- Job: end wall of a lifting machine's narrow tail box, and the place where a towing eye can be bolted on.
- 100 needed a year; used outdoors.
- Heights are from the underside of the box's bottom plate, which is 10 mm thick and 120 mm wide and butts against this part.
- Two side plates, 10 mm thick and 100 mm apart inside, butt against it above the bottom plate.
- The sloping deck rests on its top, 221 mm up at the outer face, and rises forward at 24°.
- The eye's base takes two M10 bolts, 30 mm apart, 85 mm up.
- A ballast block starts 10 mm inside the part's inner face.
- Towing pull: 2 kN, for a stalled machine on a 12% ramp.
- The box must breathe through at least 900 mm² in the top quarter of this wall.

Towing is the main load. With 2 kN in the middle of the 100 mm between the side plates, the moment is 50 Nm. A 100 mm wide strip of 10 mm plate then sees 30 MPa, which is little for S355. The 10 mm are really there for thread: they give an M10 bolt more than six turns, so no nuts are needed inside a box that is welded shut. Bolts 16 mm long, which close the holes while no eye is fitted, stop 4 mm short of the ballast. The eye's own bolts must be longer by the thickness of its base, to keep the same thread and the same gap.

The plate is laser-cut, 120 × 221.5 mm, and covers the ends of bottom and side plates, so every seam can be reached from outside. Its top edge stays square. The deck's slope opens a wedge of about 4 mm toward the inside; the weld runs along the outer edge, where the two meet.

An 88 × 12 mm slot near the top vents the box with just over 1,000 mm². It fits between the side plates and has 5 mm corner radii.

The part in FreeCAD (millimetres):

```python
"""Tail plate. x runs across, y up from the ground: the brief's zero height is y = 455. The inner face is z = 0."""

import math
import FreeCAD as App
import Part
from FreeCAD import Vector

PLATE = 10
SPINE_X = 50
TAIL_Y = -1400
TAIL_Z = 465
DECK_Z = 750
DECK_FRONT = -1008
DECK_KNEE = -1235
DECK_SLOPE = 24
DECK_R = 10
TOW_BOLTS = [(-15, 540), (15, 540)]  # they can take a towing eye
TAIL_VENT = (-44, 44, 643, 655)
BODY_X = SPINE_X + PLATE
DECK_LINE = [(TAIL_Y, DECK_Z - (DECK_KNEE - TAIL_Y) * math.tan(math.radians(DECK_SLOPE))), (DECK_KNEE, DECK_Z, DECK_R), (DECK_FRONT, DECK_Z)]


def oblong(x0, x1, y0, y1, radius=0):
    box = Part.makeBox(x1 - x0, y1 - y0, PLATE, Vector(x0, y0, 0))
    if radius:
        upright = [e for e in box.Edges if e.BoundBox.ZLength > PLATE / 2]
        box = box.makeFillet(radius, upright)
    return box


shape = oblong(-BODY_X, BODY_X, TAIL_Z - PLATE, DECK_LINE[0][1])
holes = [Part.makeCylinder(10 / 2, PLATE, Vector(x, y, 0)) for x, y in TOW_BOLTS]
windows = [oblong(*TAIL_VENT, 5)]

result = shape.cut(holes + windows)
Part.show(result)
```
